A transfer car in a greenhouse runs on two floor tracks. This part is the base of the guiding one. Measure across from the track's centreline and up from the concrete floor.

- A guide bar 30 mm wide, 25 mm high and 4,500 mm long sits on the centreline and must be held down along its whole length.
- Grooved wheels straddle the bar. Their treads run from 16 to 45 mm on each side and wander by 1 mm; nothing may stand up in that band.
- On the side toward the opposite track, from 55 mm outward, the car's buffer posts pass 30 mm above the floor.
- The running surface lies 10 mm above the floor, level with the opposite track.
- Each wheel brings up to 9 kN.
- Lengths follow one another end to end, and each is fixed to the concrete.
- The floor is often wet, with fertiliser in the water.
- 24 pieces a year.

The part is a flat base that spreads wheel loads on concrete and holds a bar without getting in the wheels' way. S235 flat, 140 x 10 mm, sawn to 4,500 mm and drilled, does this with no machining of the surface. Bare, it would rust on the wet floor, so it is painted once the bar is welded on. The wheels will wear the paint off where they run, and that path must be looked at for rust.

The bar can't have a fillet weld along its foot, because the treads start 1 mm beside it. Fifteen 18 mm holes on the centreline, 300 mm apart, let it be plug-welded from below before laying.

Ten 9 mm holes take M8 floor anchors, in two rows 112 mm apart and every 900 mm along. At 56 mm from the centreline, a hexagon head 15 mm over its corners reaches in to 48.5 mm, just outside the wheel's 46. The car's buffer posts pass over the inner row 20 mm above the foot, so no anchor may stand up that far: an M8 head or nut on its washer takes under 10 mm, but a long stud end would be hit. The 140 mm width leaves 14 mm from each hole's middle to the edge. The foot lies fully on the floor, so 10 mm isn't asked to span anything.

CAD program (build123d, mm):

```python
"""Rail foot."""

from build123d import *

BAR_L = 4500
TRACK_T = 10
RAIL_W = 140
ANCHOR_D, ANCHOR_ACROSS, ANCHOR_PITCH = 9, 112, 900
PLUG_WELD_D, PLUG_WELD_PITCH = 18, 300  # the guide bar is welded from below, so no bead lies in the wheels' way


def mid(size, at=0):
    return at - size / 2, at + size / 2


def block(xs, ys, zs, mode=Mode.ADD):
    """A block between three pairs of limits."""
    with Locations(Vector(*(sum(limits) / 2 for limits in (xs, ys, zs)))):
        Box(*(abs(b - a) for a, b in (xs, ys, zs)), mode=mode)


with BuildPart() as foot:
    block(mid(RAIL_W), (0, BAR_L), (0, TRACK_T))
    with Locations((0, BAR_L / 2, TRACK_T)), GridLocations(ANCHOR_ACROSS, ANCHOR_PITCH, 2, BAR_L // ANCHOR_PITCH):
        Hole(ANCHOR_D / 2, TRACK_T)  # M8 floor anchors
    with Locations((0, BAR_L / 2, TRACK_T)), GridLocations(1, PLUG_WELD_PITCH, 1, BAR_L // PLUG_WELD_PITCH):
        Hole(PLUG_WELD_D / 2, TRACK_T)

result = foot.part
```
